A robot's main switch and service controls sit in its right flank, where door frames would tear off anything that stands out. They need a recess. The datum is the face of a steel mounting plate: x towards the nose, y up, z outward.

- Main switch at (-24, 0): neck 22 mm in diameter, held by two M4 screws at (-24, ±22). Its knob, 46 mm in diameter and reaching z 35, goes on after the screws.
- Two push buttons at (22, ±15), a key switch at (51, 15) and a charging socket at (51, -15), all with M16 threads that clamp to the plate.
- The robot's cover has an opening of 136 x 78 mm with 14 mm corners, centred on the datum. Its inner face lies at z 41.5 at y 0 and leans 1.5 degrees inward towards the top. The cover lifts off upward while the controls stay.
- No view into the electronics.
- 50 pieces yearly.

The part is an open box, sintered in black PA12: deep, thin-walled, full of holes, and too few a year for a mould.

Its floor lies on the steel plate and is only 2 mm thick, because the plate carries the forces. The controls' own nuts and the main switch's screws clamp it, so it needs no fixings. The holes are 23 mm for the switch's neck, 16.3 mm for the four threaded units and 4.5 mm for the screws.

The walls are 2 mm thick and stand just outside the cover's opening: 140 x 82 mm outside, 136 x 78 mm inside. From outside, the inner face continues the edge of the opening and no rim shows.

The walls end at z 40.5 on the cover's 1.5 degree slope. That leaves an even gap of 1 mm, so the cover lifts off freely, and the knob stays 5.5 mm below the rim at mid-height and 4.4 mm below its top edge.

CAD program (build123d, mm):

```python
"""Switch well. Lines the opening in the hood's right side, and keeps the switches out of the way of door frames."""

import math
from build123d import *

WELL = (140, 82, 40.5)
WELL_WALL = 2
BREAKER_X, BUTTONS, KEY_SWITCH_AT, CHARGER_AT, BUTTON_D = -24, [(22, 15), (22, -15)], (51, 15), (51, -15), 16
HOOD_DRAFT = 1.5
CUT = Mode.SUBTRACT
CLEAR = {3: 3.4, 4: 4.5, 5: 5.5, 6: 6.6, 8: 9, 12: 12.5}


def outline(*corners):
    """A face through corners (x, y) or (x, y, radius)."""
    edges, ends = [], []
    for before, corner, after in zip(corners[-1:] + corners[:-1], corners, corners[1:] + corners[:1]):
        at, radius = Vector(corner[:2]), sum(corner[2:])
        back, on = ((Vector(p[:2]) - at).normalized() for p in (before, after))
        half = math.radians(back.get_angle(on)) / 2
        reach = radius / math.tan(half)
        ends.append((at + back * reach, at + on * reach))
        if radius:
            edges.append(Edge.make_three_point_arc(ends[-1][0], at + (back + on).normalized() * (radius / math.sin(half) - radius), ends[-1][1]))
    edges += [Edge.make_line(a[1], b[0]) for a, b in zip(ends, ends[1:] + ends[:1]) if (a[1] - b[0]).length > 1e-6]
    return upward(Face(Wire(edges)))


def upward(face):
    return face if face.normal_at().Z > 0 else -face


def oblong(xs, ys, radius=0):
    return outline((xs[0], ys[0], radius), (xs[1], ys[0], radius), (xs[1], ys[1], radius), (xs[0], ys[1], radius))


def span(size, middle=0):
    return middle - size / 2, middle + size / 2


def grid(xs, ys, zs):
    return [(x, y, z) for x in xs for y in ys for z in zs]


def pad(face, levels, plane=Plane.XY, mode=Mode.ADD):
    """Sketches a face on a plane and extrudes it from one level to the other."""
    with BuildSketch(plane.offset(min(levels)), mode=Mode.PRIVATE) as sketch:
        add(face)
    extrude(sketch.sketch, abs(levels[1] - levels[0]), dir=plane.z_dir, mode=mode)


def barrel(d, levels, at=((0, 0),), plane=Plane.XY, mode=Mode.ADD):
    with Locations(*[plane.location * Pos(x, y, sum(levels) / 2) for x, y in at]):
        Cylinder(d / 2, abs(levels[1] - levels[0]), mode=mode)


def bore(d, levels, at=((0, 0),), plane=Plane.XY):
    barrel(d, levels, at, plane, CUT)


def seen(plane, points):
    return [tuple(plane.to_local_coords(Vector(p)))[:2] for p in points]


def well_outline(inset):
    return oblong(span(WELL[0] - 2 * inset), span(WELL[1] - 2 * inset), 16 - inset)


BREAKER_SCREWS = grid([BREAKER_X], span(44), [WELL_WALL])


def switch_holes(levels):
    bore(23, levels, [(BREAKER_X, 0)])
    bore(BUTTON_D + 0.3, levels, [*BUTTONS, KEY_SWITCH_AT, CHARGER_AT])
    bore(CLEAR[4], levels, seen(Plane.XY, BREAKER_SCREWS))


with BuildPart() as well:
    pad(well_outline(0), (0, 2 * WELL[2]))
    split(bisect_by=Plane(Location((0, 0, WELL[2]), (-HOOD_DRAFT, 0, 0))), keep=Keep.BOTTOM)
    pad(well_outline(WELL_WALL), (WELL_WALL, 2 * WELL[2]), mode=CUT)
    switch_holes((0, WELL_WALL))

result = well.part
```
